A display figure stands on six steel legs, welded to a frame of square tube. This part joins the left front leg and its foot to the frame.

Requirements, measured along the leg's axis from the rail's top face:
- The rail is 40 mm wide with a flat top. The leg leans 19.9° from upright.
- The leg is a 26.9 mm pipe whose end lies 40 mm up. Its length can be a few millimetres out and must be adjustable before it is fixed.
- A 22 mm rod for the foot meets the side at about 55 mm.
- A visitor may step on the foot with 800 N, 225 mm from the leg's axis, without leaving a set.
- A foam ankle hides everything from 32 mm up, with room for 38 mm across. Below that the part shows, painted black.
- 20 are needed a year.

The pipe has to slide before it is welded, so the part is a sleeve. Tube of 35 x 3.5 mm has a 28 mm bore, which gives the pipe 1.1 mm of play.

The step gives 800 × 0.225 = 180 N·m. Below the pipe's end the sleeve carries this alone: over 2,485 mm³ that is 72 MPa, far below the yield of S355. The thick wall also gives the rod's weld something to hold.

A length of 90 mm lets the pipe enter by 50 mm and leaves tube above and below the rod. The foot is sawn at 19.9°, so it lies flat on the rail and sets the leg's lean by itself. The top is sawn square. Two saw cuts make the part, with no machining.

CAD program (CadQuery, mm):

```python
"""Left front stub. Stands across the rail's whole top and carries the toe rod; the leg's pipe slides in it to take up the bender's error before both are welded."""

import math
import cadquery as cq

BASE_LENGTH = 2100
RAIL = 40
CASTOR_HEIGHT = 100
PAD_T = 10
RAIL_X = (BASE_LENGTH - RAIL) / 2
RAIL_TOP = CASTOR_HEIGHT + PAD_T + RAIL
STUB = 35
STUB_WALL = 3.5
STUB_LENGTH = 90

knee = cq.Vector(-700, -465, 1098)
stand = cq.Vector(-RAIL_X, -560, RAIL_TOP)
shank = (knee - stand).normalized()

d = STUB
wall = STUB_WALL
length = STUB_LENGTH
# the stub's mitre lies flat on the rail
angle = math.degrees(cq.Vector(0, 0, 1).getAngle(shank))

below = cq.Workplane("XY").transformed(rotate=(0, angle, 0)).rect(4 * d, 4 * d).extrude(-2 * d)

result = (
    cq.Workplane("XY", origin=(0, 0, length))
    .circle(d / 2)
    .circle(d / 2 - wall)
    .extrude(-length - d)
    .cut(below)
)
```
